This is the outer shell of a robot's control cabinet, to IP54, in a hall that is wiped wet. Zero is the cabinet's middle at floor level. Its top is clamped between a 340 mm square frame plate, upper face at z 933, and the robot's pedestal flange, by eight M10 screws at (±150, ±70) and (±70, ±150), with a 100 mm cable way in the centre. A soft seal lies round the bottom, pressed down to z 146. Doors close the +x side, outer face at x 250, up to z 840; their seals press on a door frame, outer face at x 237.5, which is welded to the shell under the bevel above them. Flat panels close both ends, 1186 mm apart. Inside, switchgear reaches x −185; outside, pallets begin at x −442. Make 48 a year.

One folded sheet can form the back wall, the roof and the strip above the doors, with no seam on top where water would stand. I use 2 mm stainless 304, laser-cut and bent, 1186 mm long; the end panels are welded on.

The back wall stands at x −250, like the doors opposite. That leaves 63 mm behind the switchgear and keeps well clear of the pallets. It ends at z 146 on the seal. Over the doors a short lip comes down to z 845, which leaves 5 mm for them to swing.

Two 70 mm bevels at 45° join the walls to the roof, and their bends keep the lip straight. They do not help the back wall's foot, 718 mm below: as flat 2 mm sheet, free over 1186 mm, that edge would bend off its 14 mm seal under a push of 100 N in its middle. So the foot has a 25 mm flange, bent inward at z 146. The same push then moves it by about 3 mm, and 40 mm stay free between flange and switchgear. The roof lies directly on the frame plate, so the pedestal's screws squeeze the sheet and the robot's moment passes through it as pressure, not bending. It has only the 100 mm cable hole and eight 11 mm screw holes. Metal on bare metal would let water on the flat roof creep to them, under the pedestal's flange and the screw heads. So once the screws are tight, a bead of neutral-curing silicone goes round the flange's edge and round each head. It has to be laid anew whenever the pedestal has been off. Edges are broken by 0.3 mm.

The model, in CadQuery:

```python
"""Hood."""

import math

import cadquery as cq

CLEAR = {3: 3.4, 4: 4.5, 5: 5.5, 6: 6.6, 8: 9, 10: 11, 12: 13.5}
EDGE_BREAK = 0.3  # on the cut edges that a hand meets, where a piece is too large to be tumbled
BEND_RADIUS = 2  # inside the bends


class CABINET:
    half = 250
    length = 1190
    top = 935
    bevel = 70
    t = 2
    lip = 845
    foot = 146
    flange = 25


class PEDESTAL:
    bolts = (150, 70)
    hole = 100


def corners(x, y):
    return [(-x, -y), (x, -y), (x, y), (-x, y)]


PEDESTAL_BOLTS = corners(*PEDESTAL.bolts) + corners(*PEDESTAL.bolts[::-1])


def hood_fold(out):
    """The hood's line in XZ with sharp bends, at a distance outward from the middle of the sheet.

    The back wall's foot is bent inward, which keeps its long edge on the seal.
    """
    x, top, foot = CABINET.half - CABINET.t / 2, CABINET.top - CABINET.t / 2, CABINET.foot + CABINET.t / 2
    mitre = out * math.tan(math.radians(22.5))
    shoulder, ridge = top - CABINET.bevel + mitre, x - CABINET.bevel + mitre
    x, top, foot = x + out, top + out, foot - out
    return [(CABINET.flange - CABINET.half, foot), (-x, foot), (-x, shoulder), (-ridge, top), (ridge, top), (x, shoulder), (x, CABINET.lip)]


def across_sheet(edge):
    """Whether an edge runs through the sheet's thickness."""
    return abs(edge.Length() - CABINET.t) < 1e-6


def make_hood():
    outer, inner = hood_fold(CABINET.t / 2), hood_fold(-CABINET.t / 2)
    end = CABINET.length / 2 - CABINET.t
    hood = (
        cq.Workplane("XZ", origin=(0, end, 0))
        .polyline(outer + inner[::-1])
        .close()
        .extrude(2 * end)
    )
    for line, radius in [(outer, BEND_RADIUS + CABINET.t), (inner, BEND_RADIUS)]:
        for x, z in line[1:-1]:
            hood = hood.edges(cq.selectors.NearestToPointSelector((x, 0, z))).fillet(radius)

    # break the edges of the cut faces
    hood = (
        hood.faces()
        .filter(lambda face: any(across_sheet(edge) for edge in face.Edges()))
        .edges()
        .filter(lambda edge: not across_sheet(edge))
        .chamfer(EDGE_BREAK)
    )

    # silicone round the pedestal's flange and its screw heads keeps water from these holes
    return (
        hood.faces(">Z")
        .workplane(origin=(0, 0, CABINET.top))
        .hole(PEDESTAL.hole, CABINET.t)
        .pushPoints(PEDESTAL_BOLTS)
        .hole(CLEAR[10], CABINET.t)
    )


result = make_hood()
```
